This is the magnet body of a spring-applied motor brake: its coil pulls a flat armature off a friction disc, against springs. Datum: the face toward the armature, z away from it, angles about the shaft.

- Armature: 68 across, bore 20, 0.15 away when closed. Pull needed: over 300 N.
- Coil: bore 36, outside 51, length 14.5, with 0.5 of resin round it. Two 1 mm wires leave outward at 78°.
- Nine springs, 4.5 outside, 11.15 long when closed, 33 N each, evenly spread.
- Three M3 screws from the front on a 60 circle at 118°, 238° and 358°, 5.75 deep.
- Housing: bore 68.15, seat at z 20; three M3 screws on a 57 circle at 0°, 120° and 235°, 6 deep.
- Shaft: 16.8 across.
- Largest press: 250 tonnes.
- 20,000 a year.

The body must carry flux, and its ring groove suits pressing, so it is sintered from soft iron powder. The face covers 3,317 mm²; at 600 MPa that takes about 200 tonnes.

The groove runs from 35 to 52 mm and is 15.5 mm deep, which leaves a 4.5 mm back wall. A pull of 300 N needs about 0.57 mWb: 0.9 T in the inner pole (648 mm²) and 1.15 T where the flux enters the back wall (495 mm²), both below saturation.

The springs sit in the outer pole, in pockets 4.8 mm wide and 11 mm deep on the 60 mm circle, with 1.6 mm of iron on either side. They start at 98° and follow every 40°, which keeps them clear of the screws and of the 5 x 4 mm slot for the wires. All threads are 7 mm deep, so front and rear holes that nearly line up keep 6 mm between them. The pole face is ground flat.

The part in FreeCAD (millimetres):

```python
"""Brake body."""

import math
import FreeCAD as App
import Part
from FreeCAD import Vector

BRAKE_D, BRAKE_BORE, BRAKE_BODY_H = 68, 20, 20
BRAKE_GROOVE = (35, 52, 15.5)  # for the coil: inner and outer diameter, depth
BRAKE_CIRCLE, MOUNT_CIRCLE = 60, 57
BRAKE_LEAD_ANGLE, BRAKE_LEAD_SLOT = 78, (5, 4)
SPRING_ANGLES = [BRAKE_LEAD_ANGLE + 20 + 40 * k for k in range(9)]
COLLAR_ANGLES = [BRAKE_LEAD_ANGLE + 40 + 120 * k for k in range(3)]
MOUNT_ANGLES = (0, 120, 235)  # uneven, so that the brake fits one way only
SPRING_POCKET_D, SPRING_POCKET = 4.8, 11
BRAKE_TAP_DEPTH = 7


def polar(radius, angle):
    return radius * math.cos(math.radians(angle)), radius * math.sin(math.radians(angle))


def on_circle(diameter, angles):
    return [polar(diameter / 2, angle) for angle in angles]


def lathed(points):
    """The half section through points (diameter, z), ready to revolve."""
    corners = [Vector(d / 2, 0, z) for d, z in points]
    return Part.Face(Part.makePolygon(corners + corners[:1]))


MOUNTS = on_circle(MOUNT_CIRCLE, MOUNT_ANGLES)


def brake_section(poles):
    inner, outer, deep = BRAKE_GROOVE
    return lathed([(BRAKE_BORE, poles), (inner, poles), (inner, deep), (outer, deep), (outer, poles), (BRAKE_D, poles), (BRAKE_D, BRAKE_BODY_H),
                   (BRAKE_BORE, BRAKE_BODY_H)])


body = brake_section(0).revolve(Vector(0, 0, 0), Vector(0, 0, 1), 360)

cutters = [Part.makeCylinder(SPRING_POCKET_D / 2, SPRING_POCKET, Vector(x, y, 0))
           for x, y in on_circle(BRAKE_CIRCLE, SPRING_ANGLES)]
cutters += [Part.makeCylinder(3 / 2, BRAKE_TAP_DEPTH, Vector(x, y, 0))  # M3
            for x, y in on_circle(BRAKE_CIRCLE, COLLAR_ANGLES)]
cutters += [Part.makeCylinder(3 / 2, BRAKE_TAP_DEPTH, Vector(x, y, BRAKE_BODY_H - BRAKE_TAP_DEPTH))  # M3
            for x, y in MOUNTS]

lead_length = BRAKE_D - BRAKE_GROOVE[1]
lead_width, lead_height = BRAKE_LEAD_SLOT
lead_slot = Part.makeBox(lead_length, lead_width, lead_height,
                         Vector((BRAKE_CIRCLE - lead_length) / 2, -lead_width / 2, 0))
lead_slot.rotate(Vector(0, 0, 0), Vector(0, 0, 1), BRAKE_LEAD_ANGLE)
cutters.append(lead_slot)

result = body.cut(cutters)
Part.show(result)
```
